Our driverless pallet truck has a pressure-sensitive bumper round its front and flanks. This part hangs under the base plate's edge and holds the bumper's rail.

Heights are from the floor, x from the centreline, y from the fork heel. The base plate is 880 mm wide, runs from y = −565 to −45, has front corners of 145 mm radius, and its underside is 60 mm up. A notch 36 mm wide in its front edge, centred at x = 200, passes the bumper's plug. The rail follows that outline, 8 mm deep and 20 high, centred 50 mm up. Its countersunk M6 × 16 screws sit at x = ±90 and ±270 in front, and at y = −370 and −90 on each flank.

Screw heads under the base plate come within 19.7 mm of its edge. Stay 30 mm above the floor. If the drive stalls against an obstacle, it pushes with 3.3 kN; assume 100 mm of rail takes it. Dry indoor use, 300 a year.

The rail needs a continuous upright face flush with the base plate's edge. A band of S235, laser cut and rolled at the two corners, gives that in one piece and can be welded to the plate. Separate brackets would leave the rail unsupported between them.

The band is 25 mm high, from 35 to 60 mm above the floor, so it backs the full height of the rail. It is 10 mm thick. The M6 × 16 screws pass 8 mm of rail and have 8 mm left for thread, which the band holds without nuts behind it.

The 3.3 kN push acts 10 mm below the base plate. Over 100 mm of length that bends the band to 33,000 / 1,667 = 20 MPa. At the plug's notch only 64 mm of that length hangs on the plate, which makes 33,000 / 1,067 = 31 MPa, still far below the 235 MPa at which S235 yields. Its inner face stays 9.7 mm from the screw heads. Eight tapped holes lie on the straight stretches, clear of the rolled corners.

CAD program (build123d, mm):

```python
"""Apron. z = 0 is its lower edge, 35 mm above the floor; x and y are the brief's."""

from build123d import *

HALF_WIDTH = 440
SLAB = 20
FRAME_FRONT = -565
FRAME_BACK = -45
FRAME_CORNER = 145
LEDGE = 80
UNDERSIDE = 35
APRON_T = 10
BUMPER_SCREW_X, BUMPER_SCREW_Y, BUMPER_SCREW_Z = (-270, -90, 90, 270), (-370, -90), 50
CUT = Mode.SUBTRACT
ON_FLOOR = (Align.CENTER, Align.CENTER, Align.MIN)


def strip(points, t, radius):
    """The section of a folded strip: points lie on one face, the metal to their left; radius is the inner one."""
    points = [Vector(p) for p in points]
    lefts = [(b - a).normalized().rotate(Axis.Z, 90) for a, b in zip(points, points[1:])]
    inner = [p + (m + n) * (t / (1 + m.dot(n))) for p, m, n in zip(points, lefts[:1] + lefts, lefts + lefts[-1:])]
    face = Face(Wire.make_polygon(points + inner[::-1]))
    for p, q, m, n in zip(points[1:], inner[1:], lefts, lefts[1:]):
        for corner, r in zip((p, q) if m.cross(n).Z > 0 else (q, p), (radius + t, radius)):
            face = face.fillet_2d(r, [face.vertices().sort_by_distance(corner)[0]])
    add(face)


def rounds(d, start, end, at=((0, 0),), plane=Plane.XY, mode=Mode.ADD):
    """Bosses, or with CUT bores, along the plane's normal."""
    with Locations(*[plane.location * Pos(u, v, start) for u, v in at]):
        Cylinder(d / 2, end - start, align=ON_FLOOR, mode=mode)


def rim(near, far, z0, z1, back=FRAME_BACK, mode=Mode.ADD):
    """A band round the front and sides of the base, from near to far outside its edge."""
    half, front = HALF_WIDTH + far, FRAME_FRONT - far
    with BuildSketch(Plane.XY.offset(z0), mode=Mode.PRIVATE) as sketch:
        strip([(-half, back), (-half, front), (half, front), (half, back)], far - near, FRAME_CORNER + near)
    extrude(sketch.sketch, z1 - z0, dir=(0, 0, 1), mode=mode)


with BuildPart() as part:
    rim(-APRON_T, 0, 0, LEDGE - SLAB - UNDERSIDE)
    height = BUMPER_SCREW_Z - UNDERSIDE
    rounds(6, 0, -FRAME_FRONT, [(x, height) for x in BUMPER_SCREW_X], Plane.XZ, CUT)
    rounds(6, -HALF_WIDTH, HALF_WIDTH, [(y, height) for y in BUMPER_SCREW_Y], Plane.YZ, CUT)

result = part.part
```
